Frame of a sealed model-car servo, 3.68 N m at stall; splashes; 2,000 a year. X from the middle, Z from the servo's underside; axes at Y 0.
- Covers, 40 x 20, meet it at Z 2.1 and 29.8: four M2 each at ±17.5, ±7.5; on top also two M1.6 at -3.1, ±8. O-rings 0.5.
- Grommets: 4.4 holes, 48 x 10, underside Z 25.9.
- Motor, from below: 17 x 18, X 9.3, face Z 22.1, pilot 6, M1.6 at 10.3, ±6; pinion 3.5 to Z 25.7.
- Sensor: 11 square, X -10.1, Z 18.1 to 22.1, pilot 6, shaft 3.5; retainer on Z 17.3, M1.6 at Y ±7.
- Bearing bore 6, X -10.1, Z 25.9 to 28.4; output wheel 16.7 above Z 27.2.
- Bush 4, X 0.9, top Z 24.55; wheel 14.43, Z 24.6 to 25.5.
- Bush 3, X 9.9, top Z 29.25, under a hat bored 8.4 from Z 25.8.
- Board top Z 3.7, end radius 8.3; rubber lead neck 6.1 wide, Z 2.25 to 6.55, squeezed in its notch, at -X.

The case locates every axis and carries off the motor's heat, so I mill it from 6061-T6, from both ends, and anodise it. A 2 mm deck parts the gear well above from the motor and sensor below.

The bush at X 9.9 stands nearly over the motor pinion. A 7.8 mm tower bridges the pinion and clears the hat by 0.3 mm all round. A window lets the 14.43 mm wheel reach the pinion, and a flat at X 7.75 lets that wheel be lowered past. The lower bearing slides on a 5.99 mm spigot, bored 3.7 mm for the sensor's shaft.

The well is 17 mm wide, which leaves 0.15 mm beside the output wheel. An 11.1 mm slot keeps the sensor from turning. The 0.45 mm rims at both joints enclose the O-rings. Six cooling grooves, 0.4 mm deep, leave 1.05 mm of wall at the motor. The ears are 2.3 mm thick, and their holes open outward so that grommets push in from the end.

The model, in FreeCAD:

```python
"""Middle case."""

import math
import FreeCAD as App
import Part
from FreeCAD import Vector

LENGTH = 40
WIDTH = 20
CORNER_R = 2
BOTTOM_SEAM, TOP_SEAM = 2.1, 29.8
EAR_SPAN, EAR_WIDTH, EAR_Z, EAR_T = 54.2, 18.5, 25.9, 2.3
EAR_TIP_R, EAR_BLEND_R = 2, 8
MOUNT_PITCH, MOUNT_D, MOUNT_MOUTH = (48, 10), 4.4, 2.8  # the standard servo's mounting pattern
GROOVES, GROOVE_Z, GROOVE_PITCH, GROOVE_W, GROOVE_DEPTH = 6, 6.7, 3.16, 1.6, 0.4
GROOVE_LONG_END, GROOVE_SHORT_END = -4.6, 14.8  # they change ends on the far side
GROOVE_RUNOUT_R = 3
LEAD_IN, SMALL_LEAD_IN = 0.3, 0.2
SCREW_PITCH = (35, 15)
SIDE_SCREW_X = -3.1
SIDE_SCREW_Y = 8
M2 = 2
M16 = 1.6
M16_CLEAR = 1.7
CORNER_THREAD, SIDE_THREAD, BOTTOM_THREAD = 4.6, 3.6, 5.8  # depths
RIM_T = 0.45
LEDGE_Z = 28.4
BOTTOM_GLAND_H = 0.4
BOTTOM_LEDGE_Z = BOTTOM_SEAM + BOTTOM_GLAND_H
STAGES = [(0.3, 9, 47, 0.45), (0.3, 13, 47, 0.5), (0.4, 9, 36, 0.45), (0.5, 12, 32, 0.3)]
CENTRES = [m * (a + b) / 2 for m, a, b, _ in STAGES]
OUTPUT_X = -10.1
CENTRE_X = OUTPUT_X + CENTRES[3]
END_X = CENTRE_X + CENTRES[2]
MOTOR_X = CENTRE_X + CENTRES[0]
CENTRE_BUSH_D = 4
END_BUSH_D = 3
BUSH_L = 2
BUSH_PROUD = 0.15
BUSH_SEAT = BUSH_L - BUSH_PROUD
WELL_R, DECK_Z, DECK_UNDER_Z = 8.5, 24.1, 22.1
PIN_BOSS_D, PIN_BOSS_Z = 5.8, 24.4
TOWER_D, TOWER_FLAT_X, TOWER_Z = 7.8, 7.75, 29.1
WINDOW_R, WINDOW_Z, WINDOW_H = 7.4, 24.4, 1.4
SPIGOT_FOOT_D, SPIGOT_FLAT, SPIGOT_L, SPIGOT_BORE = 7, 3.05, 2.4, 3.7
BEARING_BORE = 6
JOURNAL_D = BEARING_BORE - 0.01
OUTPUT_Z = 25.9
MOTOR_HOLES = [(1, -6), (1, 6)]
PILOT_D = 6
PILOT_SEAT = 0.8
PINION_ROOM_D = 4.4
PINION_ROOM_Z = 26.1
BAY_R, BAY_X, CHANNEL_W, BAY_CORNER_R = 8.55, 10, 15.4, 2.6
POT_H = 4
POT_SLOT_W = 11.1
POT_Z = DECK_UNDER_Z - POT_H
RETAINER_SCREW_Y = 7
CUSHION_T = 1
CUSHION_SQUEEZE = 0.2
RETAINER_SEAT_Z = POT_Z - CUSHION_T + CUSHION_SQUEEZE
BOARD_Z = 2.9
BOARD_T = 0.8
NOTCH_W = 5.6
NOTCH_Z = 6.3
CORNERS = [(i * SCREW_PITCH[0] / 2, j * SCREW_PITCH[1] / 2) for i in (-1, 1) for j in (-1, 1)]
SIDE_SCREWS = [(SIDE_SCREW_X, j * SIDE_SCREW_Y) for j in (-1, 1)]
MOTOR_SCREWS = [(MOTOR_X + x, y) for x, y in MOTOR_HOLES]
RETAINER_SCREWS = [(OUTPUT_X, j * RETAINER_SCREW_Y) for j in (-1, 1)]
DECK_SEATS = [(CENTRE_X, PIN_BOSS_Z, CENTRE_BUSH_D), (END_X, TOWER_Z, END_BUSH_D)]  # x, mouth, diameter
MOUNT_HOLES = [(i * MOUNT_PITCH[0] / 2, j * MOUNT_PITCH[1] / 2) for i in (-1, 1) for j in (-1, 1)]


def arc(x, y, r, start, end):
    """An arc about (x, y) from one angle to another, in degrees."""
    angles = [math.radians(a) for a in (start, (start + end) / 2, end)]
    return Part.Arc(*[Vector(x + r * math.cos(a), y + r * math.sin(a), 0) for a in angles]).toShape()


def outline(*edges):
    """A face inside the edges, which follow each other; straight lines close the gaps between them."""
    wire = []
    for edge, following in zip(edges, edges[1:] + edges[:1]):
        wire.append(edge)
        p, q = edge.Vertexes[-1].Point, following.Vertexes[0].Point
        if (q - p).Length > 1e-6:
            wire.append(Part.makeLine(p, q))
    return Part.Face(Part.Wire(wire))


def prism(face, z0, z1):
    """A solid from a face between two heights."""
    return face.translated(Vector(0, 0, z0)).extrude(Vector(0, 0, z1 - z0))


def discs(points, d, z0, z1):
    return [Part.makeCylinder(d / 2, z1 - z0, Vector(x, y, z0)) for x, y in points]


def countersink(x, y, z, d, size):
    """A 45 degree lead-in at the mouth of a hole that goes down from z."""
    return Part.makeCone(d / 2, d / 2 + size, size, Vector(x, y, z - size))


def case_outline(inset=0):
    r = CORNER_R - inset
    x, y = LENGTH / 2 - CORNER_R, WIDTH / 2 - CORNER_R
    return outline(arc(x, y, r, 0, 90), arc(-x, y, r, 90, 180), arc(-x, -y, r, 180, 270), arc(x, -y, r, 270, 360))


def oval(x0, x1, r):
    return outline(arc(x1, 0, r, -90, 90), arc(x0, 0, r, 90, 270))


def well_outline():
    return oval(OUTPUT_X, -OUTPUT_X, WELL_R)


def bay_outline():
    return oval(-BAY_X, BAY_X, BAY_R)


def ear_outline():
    """Both ears with the case between them; their sides blend into the case's corners."""
    x, y = LENGTH / 2 - CORNER_R, WIDTH / 2 - CORNER_R
    tip_x, tip_y = EAR_SPAN / 2 - EAR_TIP_R, EAR_WIDTH / 2 - EAR_TIP_R
    blend_y = EAR_WIDTH / 2 + EAR_BLEND_R
    blend_x = x + math.sqrt((CORNER_R + EAR_BLEND_R) ** 2 - (blend_y - y) ** 2)
    a = math.degrees(math.atan2(blend_y - y, blend_x - x))
    half = [
        (tip_x, tip_y, EAR_TIP_R, 0, 90),
        (blend_x, blend_y, EAR_BLEND_R, 270, 180 + a),
        (x, y, CORNER_R, a, 90),
        (-x, y, CORNER_R, 90, 180 - a),
        (-blend_x, blend_y, EAR_BLEND_R, -a, -90),
        (-tip_x, tip_y, EAR_TIP_R, 90, 180),
    ]
    other_half = [(-cx, -cy, r, start + 180, end + 180) for cx, cy, r, start, end in half]
    return outline(*[arc(*values) for values in half + other_half])


def mount_slots(z0, z1):
    slots = discs(MOUNT_HOLES, MOUNT_D, z0, z1)
    length = EAR_SPAN - MOUNT_PITCH[0]
    for x, y in MOUNT_HOLES:
        corner = Vector(math.copysign(EAR_SPAN / 2, x) - length / 2, y - MOUNT_MOUTH / 2, z0)
        slots.append(Part.makeBox(length, MOUNT_MOUTH, z1 - z0, corner))
    return slots


def groove_ring():
    """One cooling groove round each end of the case; it runs out on the sides with the cutter's radius."""
    runout = math.sqrt(GROOVE_RUNOUT_R ** 2 - (GROOVE_RUNOUT_R - GROOVE_DEPTH) ** 2)
    cutter_y = WIDTH / 2 - GROOVE_DEPTH + GROOVE_RUNOUT_R
    x, y, r = LENGTH / 2 - CORNER_R, WIDTH / 2 - CORNER_R, CORNER_R - GROOVE_DEPTH
    outside = LENGTH / 2 + GROOVE_RUNOUT_R
    end = outline(
        Part.makeLine(Vector(outside, -cutter_y, 0), Vector(outside, cutter_y, 0)),
        arc(GROOVE_SHORT_END + runout, cutter_y, GROOVE_RUNOUT_R, 180, 270),
        arc(x, y, r, 90, 0),
        arc(x, -y, r, 0, -90),
        arc(-GROOVE_LONG_END + runout, -cutter_y, GROOVE_RUNOUT_R, 90, 180),
    )
    return [end, end.rotated(Vector(0, 0, 0), Vector(0, 0, 1), 180)]


def bays(waist, z0, z1):
    """The sensor's bay and the motor's bore, joined by a channel."""
    channel = Part.makeBox(2 * BAY_X, waist, z1 - z0, Vector(-BAY_X, -waist / 2, z0))
    return discs([(-BAY_X, 0), (MOTOR_X, 0)], 2 * BAY_R, z0, z1) + [channel]


def sensor_slot(z0, z1):
    """The top of the motor's bore, and the slot that keeps the sensor from turning."""
    r = BAY_R - LEAD_IN
    y = POT_SLOT_W / 2 - BAY_CORNER_R
    dx = -math.sqrt((r - BAY_CORNER_R) ** 2 - y ** 2)
    a = math.degrees(math.atan2(y, dx))
    slot = outline(
        Part.makeLine(Vector(MOTOR_X, -POT_SLOT_W / 2, 0), Vector(MOTOR_X, POT_SLOT_W / 2, 0)),
        arc(-BAY_X + dx, y, BAY_CORNER_R, 90, a),
        arc(-BAY_X, 0, r, a, 360 - a),
        arc(-BAY_X + dx, -y, BAY_CORNER_R, 360 - a, 270),
    )
    return [prism(slot, z0, z1)] + discs([(MOTOR_X, 0)], 2 * BAY_R, z0, z1)


def flatted(x, d, flat_x):
    """A round boss on the centre line, with a flat that lets the 14.43 mm wheel pass."""
    a = math.degrees(math.acos(abs(flat_x - x) / (d / 2)))
    turn = 0 if flat_x > x else 180
    return outline(arc(x, 0, d / 2, turn + a, turn + 360 - a))


def tower_outline():
    return flatted(END_X, TOWER_D, TOWER_FLAT_X)


def spigot_foot_outline():
    return flatted(OUTPUT_X, SPIGOT_FOOT_D, OUTPUT_X + SPIGOT_FLAT)


case = prism(case_outline(), BOTTOM_SEAM, TOP_SEAM)
case = case.fuse(prism(ear_outline(), EAR_Z, EAR_Z + EAR_T)).removeSplitter()
case = case.cut(mount_slots(EAR_Z, EAR_Z + EAR_T))
ring = groove_ring()
for k in range(GROOVES):
    z = GROOVE_Z + k * GROOVE_PITCH
    case = case.cut([prism(end, z, z + GROOVE_W) for end in ring])

# gear well, with the tower for the bush at X 9.9, the boss for the bush at X 0.9 and the bearing's spigot
case = case.cut(prism(case_outline(RIM_T), LEDGE_Z, TOP_SEAM)).removeSplitter()
rim = max(case.Faces, key=lambda f: f.CenterOfMass.z)
inner_wire = min(rim.Wires, key=lambda w: w.Length)
case = case.makeChamfer(SMALL_LEAD_IN, inner_wire.Edges)  # leads the cover's seal and lip in
case = case.cut(prism(well_outline(), DECK_Z, LEDGE_Z))
case = case.fuse(prism(tower_outline(), DECK_Z, TOWER_Z)).removeSplitter()
case = case.cut(discs([(CENTRE_X, 0)], 2 * WINDOW_R, WINDOW_Z, WINDOW_Z + WINDOW_H))
case = case.fuse(discs([(CENTRE_X, 0)], PIN_BOSS_D, DECK_Z, PIN_BOSS_Z)).removeSplitter()
case = case.fuse(prism(spigot_foot_outline(), DECK_Z, OUTPUT_Z)).removeSplitter()
journal = Part.makeCylinder(JOURNAL_D / 2, SPIGOT_L, Vector(OUTPUT_X, 0, OUTPUT_Z))
journal_top = [e for e in journal.Edges if e.CenterOfMass.z > OUTPUT_Z + SPIGOT_L - 0.01]
case = case.fuse(journal.makeChamfer(LEAD_IN, journal_top)).removeSplitter()
for x, z, d in DECK_SEATS:
    case = case.cut(discs([(x, 0)], d, z - BUSH_SEAT, z))
    case = case.cut(countersink(x, 0, z, d, SMALL_LEAD_IN))
case = case.cut(discs([(OUTPUT_X, 0)], SPIGOT_BORE, DECK_UNDER_Z, TOP_SEAM))

# from below: seal rebate, board bay, motor bore, sensor slot, their pilots, and the notch for the lead's neck
case = case.cut(prism(case_outline(RIM_T), BOTTOM_SEAM, BOTTOM_LEDGE_Z))
case = case.cut(prism(bay_outline(), BOTTOM_LEDGE_Z, BOARD_Z + BOARD_T))
case = case.cut(bays(CHANNEL_W, BOARD_Z + BOARD_T, RETAINER_SEAT_Z))
case = case.cut(sensor_slot(RETAINER_SEAT_Z, DECK_UNDER_Z))
case = case.cut(discs([(OUTPUT_X, 0), (MOTOR_X, 0)], PILOT_D, DECK_UNDER_Z, DECK_UNDER_Z + PILOT_SEAT))
case = case.cut(discs([(MOTOR_X, 0)], PINION_ROOM_D, DECK_UNDER_Z, PINION_ROOM_Z))
notch_corner = Vector(-LENGTH / 2 - LENGTH / 8, -NOTCH_W / 2, BOTTOM_SEAM)
case = case.cut(Part.makeBox(LENGTH / 4, NOTCH_W, NOTCH_Z - BOTTOM_SEAM, notch_corner))
case = case.removeSplitter()

# screw holes
case = case.cut(discs(CORNERS, M2, LEDGE_Z - CORNER_THREAD, LEDGE_Z))
case = case.cut(discs(CORNERS, M2, BOTTOM_LEDGE_Z, BOTTOM_LEDGE_Z + BOTTOM_THREAD))
case = case.cut(discs(SIDE_SCREWS, M16_CLEAR, DECK_Z, LEDGE_Z))
case = case.cut(discs(SIDE_SCREWS, M16, DECK_Z - SIDE_THREAD, DECK_Z))
case = case.cut(discs(MOTOR_SCREWS, M16_CLEAR, DECK_UNDER_Z, DECK_Z))
case = case.cut(discs(RETAINER_SCREWS, M16, RETAINER_SEAT_Z, DECK_Z))

result = case.removeSplitter()
Part.show(result)
```
